This piece alone holds a forearm prosthesis on the wearer's limb, airtight and against bare skin all day. Measured from the wrist face toward the elbow, the limb runs from 45 mm to the brim at about 312 mm; it is 61 x 58 mm across at 130 mm and 113 x 103 mm at 295 mm. A stiff shell, 1.5 to 3.3 mm thick and pierced by 5 mm holes, lies inside the wall from the closed end to between 138 and 190 mm, and brings in the arm's weight and load of 58 N. It takes them up at its 36 mm nose, which stands bare at the closed end, and at two 8 mm anchors at 73 and 119.5 mm, which the silicone must leave open to the outside. It also houses a 60 x 30 x 7 mm battery at 196 mm, fitted from the limb's side, a 27 x 18 x 5 mm electrode at 250 mm, a wear pad's 35 x 18 mm neck at 290 mm, an air valve's 8 mm stem near the closed end, and leads of 3 and 1.8 mm. 150 are needed a year, each for its own limb.

It must seal on skin, stretch over the limb and differ for each wearer, so it is silicone, laid round a limb model and cured between two halves. Round the shell it keeps 1.2 mm toward the limb and 1 mm outside, and it grips through the 5 mm holes. It thickens to 8.5 mm where it holds the electrode, and near the brim it thins to between 2.5 and 3.5 mm.

The battery is thicker than the wall, so the outside swells by up to 5 mm and fades out smoothly. On the limb's side the wall is flat there and stands up to about 5 mm inside the limb's outline, so it presses on the flesh. Worn all day, that can make the skin sore: at the first fitting, any redness there must fade within 20 minutes of taking the socket off. If it does not, the battery's pocket must move outward by up to 5 mm, and the swell must grow by as much. A lip 3 mm wide and 1.2 mm thick buttons the battery in from the limb's side.

Apart from the battery's pocket, the holes that hold parts are undersize, so that they grip and seal: 7.2 mm for the valve's stem, 2.6 and 1.4 mm for the leads, and 0.8 mm less each way for the electrode. The valve's and leads' deep holes are cut after the cure, because cores there would lock the soft part in its mould.

CAD program (build123d, mm):

```python
"""Socket."""

import functools
import math
from build123d import *

def toward(point, length, angle):
    """The point that lies length away from point, at angle from +x."""
    return (point[0] + length * math.cos(math.radians(angle)), point[1] + length * math.sin(math.radians(angle)))


SLOT_W, SLOT_DEPTH = 1.2, 1.1  # screwdriver slots
CAP_D = 13
WRIST_L = 15
NOSE_D = 36
SOCKET = [(16, -27, 30, -26, 26), (46, -29, 35, -29, 29), (72, -28, 38, -30, 30), (100, -26.5, 41, -31, 31), (130, -27, 44, -33, 33),
          (154, -31, 47.5, -36, 36), (178, -35, 53.5, -39, 40), (202, -39, 59.5, -43, 45), (228, -40, 66, -47, 49), (252, -39.5, 70, -51, 52),
          (272, -43, 69.5, -53, 53), (295, -50, 69.5, -54, 54), (315, -53, 67, -55, 55)]
LIMB = [(45, -23, 30, -24.5, 24.5), (72, -23.5, 32.5, -25.7, 25.7), (100, -22.2, 35.5, -26.8, 26.8), (130, -22.8, 38.5, -28.8, 28.8), (154, -27, 43, -31.8, 32.2),
        (178, -31.3, 49.5, -35, 36.5), (202, -35.5, 56, -39.7, 41.5), (228, -37, 60, -44.2, 45.8), (252, -36.6, 61.5, -48.3, 49.2),
        (272, -40, 64, -50.5, 50.5), (295, -46.5, 66, -51.5, 51.5), (317, -51, 64.5, -52.5, 52.5)]
SOCKET_END_R = 17
LIMB_END_R = 21
BRIM_X, BRIM_LEAN = 311.5, 2.5  # the mouth is trimmed shorter toward +y and toward +z
OUTER_SKIN, INNER_SKIN = 1, 1.2
SHELL_TRIM = [(136, 50), (141, 12), (158, -10), (182, -24), (194, -60)]  # its rear edge (x, z)
HOLLOW_X = (23, 41.5)
KEY_HOLE_D, KEY_HOLES = 5, [((78, 100, 122), (45, 90, 135, 180, -50, -100)), ((160,), (-65, -115))]  # by x and angle
POSTS_X = (73, 119.5)
ANCHOR_D, ANCHOR_RIM_D, ANCHOR_FLATS, ANCHOR_RIM_T, ANCHOR_PLAY = 8, 14, 10, 1.1, 0.3
ANCHOR_TOP = -0.3
ANCHOR_SEAT = -3.2
CELL_ON, PAD_ON, ELECTRODE_ON, CONNECTOR_ON = (196, 120), (290, 153), (250, 8), (40, 158)
CELL_TILT, VALVE_AT, VALVE_WAY = 1.5, (22, -23, 9), (-4, -7, 4)
VALVE_D = 8
VALVE_RIM_D = 13
VALVE_STEM = 9
AIR_WAY_D = 3
AIR_WAY_TURN = 14
CELL_L, CELL_W, CELL_T, CELL_FLOOR, CELL_LIP, CELL_LIP_W = 60, 30, 7, -7, 1.2, 3
SWELL_H, SWELL_ALONG, SWELL_ROUND = 5, (32, 64), (26, 66)  # its height, and where it starts and ends to fade, in mm and in degrees
PAD_L, PAD_W, PAD_NECK, PAD_FOOT = 42, 25, 7, 4.5  # the neck and the foot are so much smaller
ELECTRODE_L = 27
ELECTRODE_W = 18
ELECTRODE_SEAT = -4.5
CONNECTOR_L = 9
CONNECTOR_SEAT = -4.9
LEAD_D = 3
WIRE_LEAD_D = 1.8


def turned(profile):
    """The half section of a round piece, from its (diameter, z) corners."""
    with BuildSketch(Plane.XZ) as sketch:
        with BuildLine():
            Polyline([(d / 2, z) for d, z in profile], close=True)
        make_face()
    return sketch.sketch


def land(d, start, end, first=0, last=0):
    """The corners of one diameter of a profile; first and last are its chamfers (negative in a bore)."""
    way = math.copysign(1, end - start)
    head = [(d - 2 * first, start), (d, start + way * abs(first))] if first else [(d, start)]
    return head + ([(d, end - way * abs(last)), (d - 2 * last, end)] if last else [(d, end)])


def section(rows, x):
    """The section at x, on curves that pass through the rows and never overshoot them."""
    rates = [[(v - u) / (b[0] - a[0]) for u, v in zip(a, b)] for a, b in zip(rows, rows[1:])]
    slopes = [rates[0], *([2 * p * q / (p + q) if p * q > 0 else 0 for p, q in zip(a, b)] for a, b in zip(rates, rates[1:])), rates[-1]]
    k = max(sum(row[0] <= x for row in rows[:-1]) - 1, 0)
    h = rows[k + 1][0] - rows[k][0]
    t = (x - rows[k][0]) / h
    return [(1 + 2 * t) * (1 - t) ** 2 * a + t * (1 - t) ** 2 * h * p + t * t * (3 - 2 * t) * b + t * t * (t - 1) * h * q
            for a, b, p, q in zip(rows[k], rows[k + 1], slopes[k], slopes[k + 1])]


def oval(rows, x, edge):
    """Middle and half axes (y, z, half height, half depth) at x, where the first end is rounded with the radius edge."""
    _, y0, y1, z0, z1 = section(rows, x)
    less = edge - math.sqrt(edge**2 - max(edge - (x - rows[0][0]), 0) ** 2)
    return (y0 + y1) / 2, (z0 + z1) / 2, (y1 - y0) / 2 - less, (z1 - z0) / 2 - less


def lofted(rows, edge=0, swelling=None):
    """A smooth body through oval sections; swelling(x, angle) raises its skin."""
    start, end = rows[0][0], rows[-1][0]
    count = round((end - start - edge) / 11)
    stations = [start + edge * (1 - math.cos(math.radians(a))) for a in range(0, 90, 15) if edge]
    stations += [start + edge + (end - start - edge) * k / count for k in range(count + 1)]
    with BuildPart() as body:
        for x in stations:
            y, z, high, deep = oval(rows, x, edge)
            with BuildSketch(Plane.YZ.offset(x) if swelling else Plane((x, y, z), x_dir=(0, -1, 0), z_dir=(1, 0, 0))):
                if swelling:
                    points = [Vector(toward((y, z), high + swelling(x, a), a)[0], toward((y, z), deep + swelling(x, a), a)[1]) for a in range(-90, 270, 10)]
                    make_face(Edge.make_spline(points, periodic=True, parameters=list(range(len(points) + 1))))
                else:
                    Ellipse(high, deep)
        loft()
    return body.part


def swelling(x, angle):
    """How far the wall swells over the battery."""
    shares = [min(max((abs(off) - start) / (end - start), 0), 1) for off, (start, end) in ((x - CELL_ON[0], SWELL_ALONG), (angle - CELL_ON[1], SWELL_ROUND))]
    return SWELL_H * math.prod(1 - t * t * (3 - 2 * t) for t in shares)


def skin(x, angle, lift=0):
    """The plane that touches the socket at that place, lifted off it; its x runs toward the elbow."""
    def spot(x, angle):
        y, z, high, deep = oval(SOCKET, x, SOCKET_END_R)
        return Vector(x, y + high * math.cos(math.radians(angle)), z + deep * math.sin(math.radians(angle)))
    along, around = spot(x + 2, angle) - spot(x - 2, angle), spot(x, angle + 1) - spot(x, angle - 1)
    return Plane(spot(x, angle), x_dir=along, z_dir=around.cross(along)).offset(lift)


def revolved(profile, slot_at=None, depth=SLOT_DEPTH):
    with BuildPart() as part:
        revolve(turned(profile), Axis.Z)
        if slot_at is not None:
            with Locations((0, 0, slot_at)):
                Box(2 * CAP_D, SLOT_W, 2 * depth, mode=Mode.SUBTRACT)
    return part.part


ANCHOR_FOOT = ANCHOR_SEAT - ANCHOR_RIM_T
DRILL_POINT = 0.3
ALONG = Plane((0, 0, 0), x_dir=(0, 1, 0), z_dir=(1, 0, 0)).location  # lays a piece turned about z along the arm: its x is the arm's y, and its y the arm's z
CELL = Plane(skin(*CELL_ON, CELL_FLOOR).location * Rot(0, CELL_TILT, 0))
ELECTRODE, CONNECTOR = skin(*ELECTRODE_ON, ELECTRODE_SEAT), skin(*CONNECTOR_ON, CONNECTOR_SEAT)
VALVE, ELBOW = Plane(VALVE_AT, z_dir=VALVE_WAY), skin(*PAD_ON, 0.6)
BRIM = Plane((BRIM_X, 0, 0), z_dir=(*toward((0, 0), -1, BRIM_LEAN), -math.tan(math.radians(BRIM_LEAN))))
POSTS = [skin(x, 0) for x in POSTS_X]
PAD_WALL = 2.2
SOFT_GRIP, SQUEEZE = 0.8, 0.4  # the socket holds by suction: the holes for valve, electrode and pad are too small by the first; the leads' holes are too small, and the wall under the pad's flange too thick, by the second
CELL_LEAD = [CELL.from_local_coords((-CELL_L / 2, -10, CELL_T / 2 - 0.5)), skin(158, 139, swelling(158, 139) + 0.7).origin]
CHARGE_LEAD = [CELL.from_local_coords((10, -CELL_W / 2, CELL_T / 2)), skin(205, 158, swelling(205, 158) + 0.8).origin]
ELECTRODE_LEAD = [ELECTRODE.from_local_coords(p) for p in ((-ELECTRODE_L / 2, -3, -2.2), (-ELECTRODE_L / 2 - 7.5, -5, 4.5))]
HAND_LEADS = [[CONNECTOR.from_local_coords((CONNECTOR_L / 2 + x, side * 1.3, z)) for x, z in ((0, 1.4), (6, 5.2))] for side in (-1, 1)]
AIR_WAY = Plane(VALVE.offset(-AIR_WAY_TURN).origin, z_dir=(1, 0, 0))  # from the valve's passage to the limb's end


def lead_way(lead, d):
    inner, outer = lead
    return Plane(outer, z_dir=outer - inner).offset(3), d - SQUEEZE, (outer - inner).length + 3.5


PIERCED = [(VALVE, VALVE_D - SOFT_GRIP, VALVE_STEM + 1), (VALVE, AIR_WAY_D, AIR_WAY_TURN), *(lead_way(lead, LEAD_D) for lead in (ELECTRODE_LEAD, CHARGE_LEAD)),
           *(lead_way(lead, WIRE_LEAD_D) for lead in (CELL_LEAD, *HAND_LEADS))]


def prism(plane, shape, start, end):
    """A sketch carried along a plane's normal from start to end."""
    with BuildPart() as part:
        extrude(plane.offset(start) * shape, end - start, dir=plane.z_dir)
    return part.part


def disc(d):
    with BuildSketch() as sketch:
        Circle(d / 2)
    return sketch.sketch


def rounded(length, width, radius):
    with BuildSketch() as sketch:
        RectangleRounded(length, width, radius)
    return sketch.sketch


def ellipse(less):
    """The elbow pad's outline, smaller by less each way."""
    with BuildSketch() as sketch:
        Ellipse((PAD_L - less) / 2, (PAD_W - less) / 2)
    return sketch.sketch


def grown(rows, by):
    return [(x, y0 - by, y1 + by, z0 - by, z1 + by) for x, y0, y1, z0, z1 in rows]


def anchor_room(foot=ANCHOR_FOOT):
    """What an anchor takes up in the shell, with its play."""
    with BuildPart() as room:
        add(prism(Plane.XY, disc(ANCHOR_RIM_D + ANCHOR_PLAY), foot, ANCHOR_SEAT))
        Box(2 * ANCHOR_RIM_D, ANCHOR_FLATS + ANCHOR_PLAY, 2 * ANCHOR_RIM_D, mode=Mode.INTERSECT)
        add(prism(Plane.XY, disc(ANCHOR_D + ANCHOR_PLAY), ANCHOR_SEAT, ANCHOR_TOP))
    return room.part


def valve_room(more=0):
    """The silicone round the valve and its air way, within the shell; with more all round."""
    with BuildPart() as room:
        add(prism(VALVE, disc(VALVE_D + 5 + 2 * more), -VALVE_STEM - 2 - more, 2))
        add(prism(VALVE, disc(AIR_WAY_D + 4 + 2 * more), -AIR_WAY_TURN - 3 - more, 0))
        add(prism(AIR_WAY, disc(AIR_WAY_D + 4.5 + 2 * more), -3.5 - more, 30))
    return room.part


@functools.cache
def shell_blank():
    """The shell, with its nose still solid."""
    with BuildPart() as part:
        add(lofted(grown([(SOCKET[0][0] + OUTER_SKIN, *SOCKET[0][1:]), *SOCKET[1:]], -OUTER_SKIN), SOCKET_END_R - OUTER_SKIN))
        with BuildSketch(Plane.XZ):
            with BuildLine():
                Spline(SHELL_TRIM)
                Polyline(SHELL_TRIM[-1], (330, SHELL_TRIM[-1][1]), (330, 70), (SHELL_TRIM[0][0], 70), SHELL_TRIM[0])
            make_face()
        extrude(amount=80, both=True, mode=Mode.SUBTRACT)
        with Locations(ALONG):
            add(revolved([(0, WRIST_L), *land(NOSE_D, WRIST_L, HOLLOW_X[0] + 2, 0.5), (0, HOLLOW_X[0] + 2)]))
        add(lofted(grown([(LIMB[0][0] - INNER_SKIN, *LIMB[0][1:]), *LIMB[1:]], INNER_SKIN), LIMB_END_R + INNER_SKIN), mode=Mode.SUBTRACT)
        add([prism(skin(x, angle), disc(KEY_HOLE_D), -8, 1) for xs, angles in KEY_HOLES for x in xs for angle in angles], mode=Mode.SUBTRACT)
        add(valve_room(), mode=Mode.SUBTRACT)
        add([at.location * anchor_room(-8) for at in POSTS], mode=Mode.SUBTRACT)
    return part.part


@functools.cache
def socket_insert():
    """The shell as the silicone is moulded round it: its openings are stopped, and a plug stands on each anchor."""
    with BuildPart() as part:
        add(shell_blank())
        for at in POSTS:
            add(at.location * anchor_room())
            add(prism(at, disc(ANCHOR_D + ANCHOR_PLAY), ANCHOR_TOP, 4))
    return part.part


@functools.cache
def socket_outside():
    """The socket as a solid, with all that the mould's halves form."""
    with BuildPart() as part:
        add(lofted(SOCKET, SOCKET_END_R, swelling))
        split(bisect_by=BRIM)
        add(prism(ELBOW, ellipse(-2), -5, 0))
        add(prism(VALVE, disc(VALVE_RIM_D + 1), -10, 0))
    return part.part


@functools.cache
def socket_room():
    """The limb model, with the air way and the pockets that open toward the skin."""
    with BuildPart() as part:
        add(lofted(LIMB, LIMB_END_R))
        for height, longer, wider in ((-CELL_LIP, 4, 10), (4, 36, 24)):  # a flat for the battery's lip
            with BuildSketch(CELL.offset(height)):
                RectangleRounded(CELL_L + longer, CELL_W + wider, 4)
        loft(mode=Mode.SUBTRACT)
        add(prism(CELL, rounded(CELL_L - 2 * CELL_LIP_W, CELL_W - 2 * CELL_LIP_W, 3), -8, 0))
        add(prism(CELL, rounded(CELL_L, CELL_W, 2), 0, CELL_T))
        add(prism(AIR_WAY, disc(AIR_WAY_D + 1), -2, 30))
        add(prism(ELECTRODE, rounded(ELECTRODE_L - SOFT_GRIP, ELECTRODE_W - SOFT_GRIP, 3), -12, 0))
        add(prism(ELBOW, ellipse(PAD_FOOT - 0.4), -9, -PAD_WALL - SQUEEZE))
        add(prism(ELBOW, ellipse(PAD_NECK + SOFT_GRIP), -PAD_WALL - 1, 0))
    return part.part


def spot(frame, point):
    return list((frame * Pos(point)).position)


with BuildPart() as part:
    add(socket_outside())
    add(socket_room(), mode=Mode.SUBTRACT)
    for mouth, d, depth in PIERCED:
        add(mouth.location * revolved([(0, -depth - DRILL_POINT * d), *land(d, -depth, 1), (0, 1)]), mode=Mode.SUBTRACT)
    add(socket_insert(), mode=Mode.SUBTRACT)

result = part.part
```
